- Carries a belt pulley's torque into a strain wave reducer; two in each robot arm, 2,000 a year.
- Datum: the face against which the reducer's wave generator seats.
- On one side, the generator's hub: 8 mm bore, 8 mm long, with a flat 3.5 mm from the axis that ends 1 mm short of the datum.
- On the other side, in this order: a lip seal running on 10 mm diameter over the first 5 mm; a ball bearing 8 x 5 mm; a 2 mm spacer; a second such bearing; a pulley with 8 mm bore, 9 mm long, keyed with a 2 x 2 x 8 mm key.
- Torque 1.5 N m at peak, up to 4,600 rpm.
- The reducer pulls its generator off the shaft with about 110 N at peak.
- Runs in grease on the generator's side.

The neighbours ask for an 8 mm shaft with one 10 mm collar. The collar does three jobs: the seal runs on it, the generator seats on one face and the inner bearing on the other.

I turn it from C45 bar, mill the flat and the key seat, and grind it all over, because bearings, seal and generator all need true seats. At the key seat about 6.8 mm of core is left, with a 3 mm threaded hole in it, so peak torque gives 16 × 1,500 × 6.8/(π × (6.8⁴ - 3⁴)) = 25 MPa; plain C45 is strong enough.

It is too soft for the seal, though. The lip rubs at π × 0.010 × 4,600/60 = 2.4 m/s and wants at least 45 HRC; plain C45 has about 200 HB, which is under 20 HRC, so the lip would wear a groove and let grease out. So I have the collar induction hardened to 50-55 HRC before it is ground, at least 0.3 mm deep after grinding.

The seal is pushed on from the generator's end, over a collar edge that would cut the lip if it were left sharp. The usual lead-in for a 10 mm shaft tapers down to 8.5 mm, which would leave the generator a seat only (8.5 - 8.02)/2 = 0.24 mm wide. So I break that edge by just 0.2 mm, which leaves a seat 0.8 mm wide, and have the seal pushed on over a thin, tapered sleeve that covers the edge and is then pulled off. The lip runs about 1.8 mm from the datum, clear of the broken edge.

The generator's seat is 8.02 mm for a press fit, and the bearing side 8.004 mm. Against the 110 N pull I don't rely on the press fit: an M3 thread in the end takes a screw and washer. The shaft ends 0.5 mm inside the hub, so the washer clamps the hub and not the shaft. The flat stops 0.5 mm short of the collar, which leaves the collar's face whole.

The pulley end has the same thread, and ends 0.2 mm inside the pulley.

CAD program (CadQuery, mm):

```python
"""Input shaft. The datum, the collar's face for the wave generator, is at z = -2; the generator's end points to -z."""

import cadquery as cq

FLAT = 0.5
KEY_W = 2
KEY_L = 8
KEY_SEAT = 1.2
INPUT_KEY_Z = 19.3
GENERATOR_HUB_Z = (-10, -2)
SHAFT_K5 = 0.004

PITCH = {2.5: 0.45, 3: 0.5, 4: 0.7, 5: 0.8, 6: 1, 8: 1.25}
TAP_DRILL = {2.5: 2.05, 3: 2.5, 4: 3.3, 5: 4.2, 6: 5, 8: 6.8}
DRILL_POINT = 0.182


def drilled_depth(d, depth):
    """The depth of the drill's full diameter."""
    return depth + 1.5 * PITCH[d] + 0.25


def tapped_hole(d, depth):
    """The cutter for a tapped hole that goes down from z = 0."""
    over = 0.01
    core = TAP_DRILL[d]
    drilled = drilled_depth(d, depth)
    return (
        cq.Workplane("XZ")
        .polyline([
            (0, over),
            (d / 2, over),
            (d / 2, -depth),
            (core / 2, -depth),
            (core / 2, -drilled),
            (0, -drilled - DRILL_POINT * core),
        ])
        .close()
        .revolve(360, (0, 0, 0), (0, 1, 0))
    )


INPUT_SHAFT = [(8.02, GENERATOR_HUB_Z[0] + 0.5, GENERATOR_HUB_Z[1]), (10, GENERATOR_HUB_Z[1], 3), (8 + SHAFT_K5, 3, 23.8)]  # p6 in the wave generator; the seal's land, induction hardened to 50-55 HRC; the bearings and the pulley
END_EDGE = 0.3
COLLAR_EDGE = 0.2  # breaks the edge that the seal is pushed over, and leaves the wave generator its seat
INPUT_FLATS = (8, -13, -2.5)  # shaft diameter, from z, to z

(hub_d, hub_z, collar_z), (collar_d, _, seat_z), (seat_d, _, end_z) = INPUT_SHAFT

shaft = (
    cq.Workplane("XZ")
    .polyline([
        (0, hub_z),
        (hub_d / 2 - END_EDGE, hub_z),
        (hub_d / 2, hub_z + END_EDGE),
        (hub_d / 2, collar_z),
        (collar_d / 2 - COLLAR_EDGE, collar_z),
        (collar_d / 2, collar_z + COLLAR_EDGE),
        (collar_d / 2, seat_z),
        (seat_d / 2, seat_z),
        (seat_d / 2, end_z - END_EDGE),
        (seat_d / 2 - END_EDGE, end_z),
        (0, end_z),
    ])
    .close()
    .revolve(360, (0, 0, 0), (0, 1, 0))
)

# the flat on the +x side
diameter, z0, z1 = INPUT_FLATS
flat = (
    cq.Workplane("XY")
    .box(diameter, 2 * diameter, z1 - z0, centered=(False, True, False))
    .translate((diameter / 2 - FLAT, 0, z0))
)
shaft = shaft.cut(flat)

# the key seat on the +y side of the 8 mm shaft
key_seat = (
    cq.Workplane("XZ", origin=(0, 4 - KEY_SEAT, INPUT_KEY_Z))
    .slot2D(KEY_L, KEY_W, 90)
    .extrude(-(KEY_SEAT + 1))
)
shaft = shaft.cut(key_seat)

# The thread for the screw that clamps pulley, inner rings and spacer against the shaft's collar.
end_hole = tapped_hole(3, 8).translate((0, 0, end_z))
# its screw holds the wave generator against the flexspline's pull
hub_hole = tapped_hole(3, 8).rotate((0, 0, 0), (1, 0, 0), 180).translate((0, 0, hub_z))

result = shaft.cut(end_hole).cut(hub_hole)
```
